Please close the step between a PDU's raised breaker box and its lower outlet section. Positions run from the cord end (x) and the back face (z).

The box cover is 48.4 mm wide inside, its ceiling is at z 82.8, and it ends at x 334. Below the opening a steel bridge spans the unit. Its front sheet lies between z 49.6 and 50.8, starts at x 334.3, and has a countersunk M3 hole on the centreline at x 340. The bridge also offers a ledge along each cover wall: top at z 40, 1.2 mm wide, 48.0 across the outsides, from x 284 to 334.

Somebody may push on the closure with 250 N toward the cord end, as high as z 82. Live breaker terminals lie behind it, up to x 304 and within 14 mm of the centreline. 4,000 a year, from our punch and brake.

One screw can hold this plate, but it can't stop it tipping. A push of 250 N at z 82 acts 32 mm above the foot, which makes about 8,100 N mm. I therefore fold an ear back along each cover wall to x 306 and bring its lower edge down to z 40.2, just above the ledge. With 34 mm from there to the screw, the ledges take about 240 N together, and the screw is left mainly with the sideways load.

The plate is 1.2 mm DC01 steel, punched, folded and powder coated. Coated all over it would have no sure earth, and a loose live wire behind it could make it live to the touch. I therefore mask the thread and the whole top of the foot, into the bend, so that the screw clamps bare steel to bare steel. A film of contact grease keeps the bare faces from rusting. Of the bridge's designer I ask two things: a powder-free patch on the bridge's underside, 43 mm wide and 14 mm long from its front edge, and a bond of at most 0.1 ohm from the bridge to the unit's earth terminal. The foot covers 42 x 12 mm of that patch; powder under its rim would hold the faces apart. Without the bond the plate isn't earthed. The plate's wall stands at x 333.1, just inside the cover's edge, and stops 0.4 mm under the ceiling. The ears are 48 mm across the outsides, which leaves 0.2 mm at each wall and keeps them well away from the terminals.

The foot slides under the bridge's front sheet to x 346. A drawn collar gives it 2.3 mm of M3 thread.

CAD program (OpenSCAD, mm):

```openscad
// Step plate. Closes the breaker box above the bridge; under a push its two ears bear on the bridge's ledges.

$fn = 96;
eps = 0.01;

WIDTH = 50.8;
DEPTH = 50.8;
BOX_LENGTH = 334;
BOX_DEPTH = 84;
SEAM = 0.3;
SHEET = 1.2;
BEND_R = 1.2;
BEND = BEND_R + SHEET;
HALF = WIDTH / 2;
INNER = HALF - SHEET - 0.2;  // half the width of the legs that nest in the covers
EDGE_GAP = 0.4;  // where a cut edge faces a wall
COLLAR_H = 1.1;
WEB = INNER - BEND - 0.8;  // half the width of a flange between two bends
EAR = 6;
STEP_X = 340;
ARM_Z = [28, 40];
STEP_EAR = 27;
STEP_EAR_Z = ARM_Z[1] + 0.2;

SIDE_START = BOX_LENGTH + SEAM;
BOX_CEILING = BOX_DEPTH - SHEET - EDGE_GAP;
CORNER = BEND + 0.8;
STEP_BACK = SIDE_START - BEND;
STEP_FOOT = DEPTH + EDGE_GAP;
STEP_TOP = BOX_CEILING - BEND_R;
STEP_FACE = STEP_BACK + SHEET;

y = INNER - SHEET / 2;
z = DEPTH - 2 * SHEET;
end = STEP_FACE - STEP_EAR;

// Rectangle between two opposite corners, rounded at the lower left one
module flange_outline(from, to, r) {
    hull() {
        translate(from + [r, r]) circle(r);
        translate(from + [r, 0]) square(to - from - [r, 0]);
        translate(from + [0, r]) square(to - from - [0, r]);
    }
}

// Rectangle from back to front, rounded at both front corners
module leg_outline(back, front, half, r) {
    hull() {
        for (side = [-1, 1])
            translate([front - r, side * (half - r)]) circle(r);
        translate([back, -half]) square([front - r - back, 2 * half]);
    }
}

// Upright web with the flange that is screwed down; mask the flange's top from powder, into the bend: it earths the plate
module flange() {
    rotate([90, 0, 0])
        linear_extrude(2 * WEB, center = true)
            difference() {
                flange_outline([STEP_BACK, z], [STEP_X + EAR, BOX_CEILING], BEND);
                flange_outline([STEP_FACE, z + SHEET], [STEP_X + EAR + eps, BOX_CEILING + eps], BEND_R);
            }
}

// Web with the two side legs
module legs() {
    translate([0, 0, STEP_FOOT])
        linear_extrude(STEP_TOP - STEP_FOOT)
            difference() {
                leg_outline(end, STEP_FACE, INNER, BEND);
                leg_outline(end - eps, STEP_FACE - SHEET, INNER - SHEET, BEND_R);
            }
}

module ears() {
    for (side = [-1, 1])
        translate([end, side * y - SHEET / 2, STEP_EAR_Z])
            cube([STEP_EAR - CORNER, SHEET, STEP_FOOT - STEP_EAR_Z + eps]);
}

// Drawn collar, tapped M3; mask the thread from powder
module collar() {
    translate([STEP_X, 0, z - COLLAR_H])
        cylinder(h = SHEET + COLLAR_H, d = 3 + SHEET);
}

module bore() {
    translate([STEP_X, 0, z - COLLAR_H - eps])
        cylinder(h = SHEET + COLLAR_H + 2 * eps, d = 3);
}

difference() {
    union() {
        flange();
        legs();
        ears();
        collar();
    }
    bore();
}
```
